The water tank of a stone saw stands on nine legs, and each needs a foot that lets fitters level the tank on an uneven concrete floor.

The leg is a closed tube, 203 mm in x and 152 in y, centred on the foot and welded to its top. Levelling is by two M20 jack screws per foot, locked by nuts 30 mm across flats, which must be reachable with a spanner beside the leg. At the nominal setting the foot's underside is 16 mm above the floor. Each screw stands on a loose steel pad, 50 mm across and 9.5 mm thick, which keeps its tip out of the concrete and leaves the foot 6.5 mm to come down.

Tank, water, table and stone weigh about 11 t. Allow 25 kN on one foot, since the load will never spread evenly. The floor is always wet. We build 540 feet a year.

Two screws on the leg's long axis level a foot with the least plate. I put them 136 mm from the centre, which leaves 17 mm between the nut's corners and the leg. The plate is 330 x 190 mm with 8 mm corners.

Each screw pushes up with 12.5 kN, 34 mm outside the leg's face. In 15.9 mm plate that bends the section at the leg with about 54 MPa, well inside S235. The same thickness gives the M20 threads enough length to be tapped straight into the plate.

A 30 mm hole in the middle opens into the leg, which is otherwise closed, so it can vent and drain. The outline is plasma cut, since its edges mate with nothing, and the threads are drilled and tapped in a jig.

The model, in CadQuery:

```python
"""Tank foot."""

import cadquery as cq

PL16 = 15.88
TANK_JACKS = [(-136, 0), (136, 0)]

result = (
    cq.Workplane("XY")
    .rect(330, 190)
    .extrude(PL16)
    .edges("|Z")
    .fillet(8)
    .faces(">Z")
    .workplane(origin=(0, 0, PL16))
    .pushPoints(TANK_JACKS)
    .hole(20)
    .faces(">Z")
    .workplane(origin=(0, 0, PL16))
    .hole(30)
)
```
